A robotic mower senses rain by the current between two metal electrodes on its top panel. Design the electrode; 6,000 are needed a year.

The two stand 12 mm apart, centre to centre, on a plastic floor 2.5 mm thick with a 4.2 mm hole for each. The floor lies in a pocket, 15 mm by 24 mm, whose rim is about 3 mm above it beside the electrodes and 1.2 mm at the front. The drain, a slot 10 mm wide, lies 4 mm ahead of that front rim. Drops have to bridge the two electrodes above that rim, and the pocket's puddle must drain away between showers. Underneath, each electrode connects to an M4 ring terminal 0.8 mm thick. The next surface is 17 mm below the floor's top face.

The voltage is low, but it is there all season, in rain and fertiliser dust. Hands will lean on the electrode with up to 50 N, so it must neither scratch nor sink into the plastic.

A constant small current in wet dirt would eat plated steel, so the pin is stainless. Grade 303 turns freely, and a round pin with a stud comes from bar in one piece. Stainless alone doesn't save the positive pin, though: 0.1 mA through 1,000 wet hours can dissolve 0.1 g of it, in pits. The controller must therefore read the pins in short pulses of alternating sign, with no voltage in between.

The head is 10 across and 12 high. It stands about 9 above the pocket's rim, leaves a gap of 2 to its partner and fits the pocket with 1 to spare at each side. Raindrops are mostly 1 to 3 across and seldom over 5, so the larger ones bridge that gap above the rim; heads of 6 would leave a gap of 6, which none bridges. The top edge is rounded to 2 for the hands that lean on it.

The pocket as drawn keeps a puddle 1.2 deep behind its front rim. It joins the two bare heads, so the mower reads rain until it dries. Before the panel is made, that rim must be cut down to the level of the floor, 10 wide and as far as the drain slot.

The shoulder, outside the 4.2 hole, bears on 65 mm². With 50 N that is 0.8 MPa, which the plastic stands. But the first nut presses there too: at 0.5 N m it pulls 0.5 / (0.2 × 0.004) = 625 N. The 675 N together make 10 MPa. Under a head of 6 the shoulder would bear on 14 mm², and the same force would make 47 MPa, about where the panel's ASA yields. The first nut is tightened to 0.5 N m and no more.

Below is an M4 stud 12 long. It passes the 2.5 floor, a 0.8 washer, a 3.2 nut, the 0.8 terminal and a second 3.2 nut: 10.5 in all. The first nut clamps the plastic and the second the terminal, so the contact doesn't depend on plastic that creeps. The stud's end stays 5 clear of the surface below.

The part in CadQuery (millimetres):

```python
"""Rain pin."""

import cadquery as cq

RAIN_D = 10  # leaves a gap of 2 to the other pin, which a raindrop can bridge
RAIN_HIGH = 12
RAIN_DOME = 2
RAIN_STUD = (4, 12)

r, (d, stud) = RAIN_D / 2, RAIN_STUD
pin = (
    cq.Workplane("XY")
    .circle(r)
    .extrude(RAIN_HIGH)
    .faces(">Z")
    .edges()
    .fillet(RAIN_DOME)
    .faces("<Z")
    .workplane()
    .circle(d / 2)
    .extrude(stud)
    .faces("<Z")
    .edges()
    .chamfer(0.5)
)

result = pin
```
